Two waving arms are wanted for a desk robot. Measure from the shoulder axis, where it meets the arm's inner face.

- A 38 x 16 mm plate with the servo's horn is glued to that face, centred on the axis and lying along the arm.
- An M2 x 6 screw with a 6 mm washer head clamps the arm to the servo, put in from the far side. The servo's thread starts 1.2 mm behind the inner face, and at least 3 mm of it must engage.
- A hand with a 16 x 12 mm palm is glued to the lower end and reaches 12.3 mm further.
- The desk is 60 mm below the axis. Outward there is 27 mm of room.

The arm carries nothing, but when held at the fingertips it sees the servo's 0.18 N m. It should be as light as is practical.

Light and stiff against a held hand means a closed tube, folded from one blank of 1.5 mm card. The section is 18 mm square. With its rounded corners, the bending stress at stall is about 180 N mm / 450 mm³ = 0.4 MPa, so a single wall is ample.

The tube ends 45 mm below the axis, which leaves the hand 2.7 mm off the desk when it hangs. It starts 19 mm above the axis, level with the end of the horn's plate. That makes 64 mm in all.

The screw passes a 2.4 mm hole in the inner wall and keeps 6 − 1.5 − 1.2 = 3.3 mm of thread. A 7 mm hole opposite lets its head and the driver in.

A tapered tab closes the long seam. The end caps tuck under the outer wall with tabs of their own, and the lower cap carries the palm.

CAD program (CadQuery, mm):

```python
"""Arm. Its origin is on the shoulder axis, on the wall that faces the torso; x points to the hand."""

import cadquery as cq

CARD = 1.5
FOLD_R = CARD
BEND = CARD + FOLD_R  # what a square crease takes from each panel
GLUE = 0.05  # glue line of a tab that lies on its own blank
RELIEF = 1  # cut between two creases that meet at a corner
ARM, ARM_L, ARM_PIVOT = 18, 64, 19  # square, length, and the shoulder axis from the upper end
SEAM, SEAM_TAPER, TUCK, TUCK_TAPER, SEAM_GAP = 4, 8, 6, 2.5, 0.5  # glue tabs of the long seam and the end caps
SCREW_HOLE, DRIVER_HOLE = 2.4, 7  # for the horn's screw in the inner wall; for the screw's head and the driver in the outer wall


def beyond(edge):
    """The panel past a square crease. A panel's x runs along its crease, y away from it, z into the card."""
    return edge * cq.Location((0, BEND, BEND), (1, 0, 0), 90)


def fold(panel, at, heading, length):
    """Makes a crease at a panel's edge, leaving it at heading degrees from its y, and gives it with the next panel."""
    edge = panel * cq.Location((*at, 0), (0, 0, 1), heading)
    crease = (
        cq.Workplane("XZ")
        .rect(length, CARD, centered=(True, False))
        .revolve(90, (0, BEND), (1, BEND))
    )
    return crease.val().moved(edge), beyond(edge)


def sheet(panel, length, depth):
    """A rectangular panel that starts at its crease."""
    return cq.Workplane(cq.Plane(panel)).rect(length, depth, centered=(True, False)).extrude(CARD)


def tab(panel, root, depth, taper):
    """A glue tab that narrows away from its crease."""
    return (
        cq.Workplane(cq.Plane(panel))
        .polyline([(-root / 2, 0), (root / 2, 0), (root / 2 - taper, depth), (taper - root / 2, depth)])
        .close()
        .extrude(CARD)
    )


wall = ARM - 2 * BEND
low_wall = wall - CARD - GLUE  # under the outer wall, where a tab is glued
inner_l = ARM_L - 2 * BEND
inner = cq.Location((ARM_L / 2 - ARM_PIVOT, 0, 0))
arm = cq.Workplane(cq.Plane(inner)).rect(inner_l, wall).extrude(CARD)

crease, front = fold(inner, (0, wall / 2), 0, ARM_L)
arm = arm.union(crease).union(sheet(front, ARM_L, wall))
crease, outer = fold(front, (0, wall), 0, ARM_L)
arm = arm.union(crease).union(sheet(outer, ARM_L, ARM - BEND - SEAM_GAP))

crease, back = fold(inner, (0, -wall / 2), 180, ARM_L)
arm = arm.union(crease).union(sheet(back, ARM_L, low_wall))
seam_l = inner_l - 2 * RELIEF
crease, seam = fold(back, (0, low_wall), 0, seam_l)
arm = arm.union(crease).union(tab(seam, seam_l, SEAM, SEAM_TAPER))

for end in (-1, 1):  # end caps, each with a tab glued under the outer wall
    crease, cap = fold(inner, (end * inner_l / 2, 0), -90 * end, wall - 2 * RELIEF)
    arm = arm.union(crease).union(sheet(cap, ARM - 2 * CARD - SEAM_GAP, low_wall))
    crease, tuck = fold(cap, (0, low_wall), 0, wall - 2 * RELIEF)
    arm = arm.union(crease).union(tab(tuck, wall - 2 * RELIEF, TUCK, TUCK_TAPER))

# the horn's screw clamps the inner wall to the horn
arm = arm.cut(cq.Workplane("XY").circle(SCREW_HOLE / 2).extrude(CARD))
arm = arm.cut(cq.Workplane("XY", origin=(0, 0, ARM)).circle(DRIVER_HOLE / 2).extrude(-ARM / 2))

result = arm
```
